Lower half of a slide-in battery module for a toy drone. Datum: underside z 0, centreline x 0, y rearward; the module runs from y -9 to 58.

It slides along y in a channel 29.8 mm wide that ends at y 51; behind that it may be 32 mm wide. The lid, a separate piece, meets it at z 6.5.

Inside go:
- a pouch cell, 25 x 42 x 7 mm, from y 9 to 51, on 0.5 mm tape;
- a charge board, 26.8 x 11.6 x 0.8 mm, centre (0, -1.9), underside z 2, with 1.6 mm holes at (-11, -5.1) and (6, 1.7). It sheds up to 0.6 W;
- on that board, a power socket 7 mm wide and 3.6 mm high facing -y at x 0, and a USB socket 7.5 mm wide and 2.6 mm high facing +x at y -1.9.

The lid has a thumb latch whose underside is at z 10.3 near y 55. It must not be pressed down more than 2.4 mm. Make 200,000 a year.

The tray is a shallow ABS moulding with 0.94 mm walls. It is 29.3 mm wide, so it has 0.25 mm on each side in the channel, and 32 mm at the tail, which stays outside and gives a grip.

Both sockets look out through notches that are open at the joint with the lid. The mould forms them in its opening direction, and the board can be lowered in with its sockets on.

Two 1.5 mm pegs locate the board, and their shoulders hold it at z 2. Two more posts support its front edge, where the contacts are pushed. Five slots, 1.3 x 7 mm, lie under the charger to let its heat out.

A rib 2.8 mm high stands about 0.5 mm behind the cell and catches it if the tape lets go. It does so only toward the rear: in a nose-first crash a loose cell would slide 5.1 mm forward and strike the edge of the charge board. So a second rib stands ahead of the cell, centred on y 7.9, also 17 mm wide, 1.1 mm thick, but 4 mm high: the front of a loose cell starts 0.5 mm up, on its tape, and can rise 2.7 mm more to the lid, so it would ride over a rib of 2.8 mm by 0.4 mm. At 4 mm the rib still overlaps it by 0.8 mm. The cell's leads pass over it. At y 55.2 another rib rises to z 7.9. The latch meets it after 2.4 mm, so a hard thumb cannot overbend the tongue. The lower outside edge has a 0.4 mm chamfer.

The part in CadQuery (millimetres):

```python
"""Battery tray. ."""

import math
import cadquery as cq

CASE_WALL = 0.94
DRAFT = 1
RIB_DRAFT = 0.6
RIB = 1.1  # at the root of the ribs ahead of the cell and behind it, and at the top of the latch's stop
TAIL_Y = 51
WAIST = 16  # half the width of the body beside the battery
PACK_H = 12
PACK_W = 29.3
PACK_Y = (-9, 58)
PACK_SPLIT = 6.5
LATCH_T = 1.7
LATCH_Y = (36, 55.9)
LATCH_STROKE = 2.4
PACK_VENTS, PACK_VENT, PACK_VENT_AT = (5, 2.5), (1.3, 7), (-2.6, -0.6)  # count and pitch, size, middle: above and below the charger
POUCH = (25, 42, 7)
POUCH_Y = 9
CHARGE_BOARD, CHARGE_Y, CHARGE_Z = (26.8, 11.6, 0.8), -1.9, 2
CHARGE_PEGS = [(-11, -3.2), (6, 3.6)]
PEG_D = 1.5
POWER_SOCKET = (7, 6, 3.6)
USB = (5.6, 7.5, 2.6)


def tan(degrees):
    return math.tan(math.radians(degrees))


def block(width, length, x, y, z0, z1, draft=DRAFT):
    """A rectangular block, true at z0, drawn to z1; it narrows on the way by its draft."""
    if draft < 0:  # drawn from its wide end, which keeps the corners sharp
        growth = 2 * abs(z1 - z0) * tan(-draft)
        return block(width + growth, length + growth, x, y, z1, z0, -draft)
    return cq.Workplane("XY", origin=(x, y, z0)).rect(width, length).extrude(z1 - z0, taper=draft)


def peg(x, y, z0, z1, d, draft=DRAFT):
    """A round boss of diameter d at z0, drawn to z1."""
    height = abs(z1 - z0)
    return cq.Workplane(
        obj=cq.Solid.makeCone(d / 2, d / 2 - height * tan(draft), height, cq.Vector(x, y, z0), cq.Vector(0, 0, z1 - z0))
    )


def slab(width, y0, y1, corners, radius, depth):
    """A drafted slab below the joint, with two of its corners rounded."""
    sketch = cq.Sketch().rect(width, y1 - y0).vertices(corners).fillet(radius).reset()
    return (
        cq.Workplane("XY", origin=(0, (y0 + y1) / 2, PACK_SPLIT))
        .placeSketch(sketch)
        .extrude(-depth, taper=DRAFT)
    )


def pack_half(wall=0):
    """The battery case below its joint, or what lies a wall inside it; its tail is as wide as the body."""
    depth = PACK_SPLIT - wall
    front = slab(PACK_W - 2 * wall, PACK_Y[0] + wall, TAIL_Y + 3 - wall, "<Y", 1.5 - wall, depth)
    tail = slab(2 * (WAIST - wall), TAIL_Y - 0.06 + wall, PACK_Y[1] - wall, ">Y", 3 - wall, depth)
    return front.union(tail)


tray = pack_half().faces("<Z").edges().chamfer(0.4)
tray = tray.cut(pack_half(CASE_WALL))

# Windows for the sockets
top = CHARGE_Z + CHARGE_BOARD[2]
tray = tray.cut(block(POWER_SOCKET[0] + 0.2, 3, 0, PACK_Y[0], top - 0.1, PACK_SPLIT, -DRAFT))
tray = tray.cut(block(3, USB[1] + 0.4, PACK_W / 2, CHARGE_Y, top - 0.2, PACK_SPLIT, -DRAFT))

# Vents
vents = (
    cq.Workplane("XY", origin=(*PACK_VENT_AT, 0))
    .rarray(PACK_VENTS[1], 1, PACK_VENTS[0], 1)
    .slot2D(PACK_VENT[1], PACK_VENT[0], 90)
    .extrude(PACK_H)
)
tray = tray.cut(vents)

# Seats and pegs of the charger
for x, y in CHARGE_PEGS:
    tray = tray.union(peg(x, y + CHARGE_Y, CHARGE_Z, CASE_WALL, PEG_D + 1.1, -DRAFT))
    tray = tray.union(peg(x, y + CHARGE_Y, CHARGE_Z, CHARGE_Z + CHARGE_BOARD[2] + 0.4, PEG_D, 3))
for x in (0, PACK_W / 2 - 3.5):
    tray = tray.union(peg(x, CHARGE_Y - 3.6, CHARGE_Z, CASE_WALL, 1.8, -DRAFT))

# Ribs ahead of the cell and behind it; the front one is higher, as the cell can rise further there
for y, height in ((POUCH_Y - 1.1, 4), (POUCH_Y + POUCH[1] + 1.1, 2.8)):
    tray = tray.union(block(POUCH[0] - 8, RIB, 0, y, CASE_WALL, CASE_WALL + height))
tray = tray.union(
    block(5, RIB, 0, LATCH_Y[1] - 0.7, PACK_H - LATCH_T - LATCH_STROKE, CASE_WALL, -RIB_DRAFT)
)  # the thumb's stop

result = tray
```
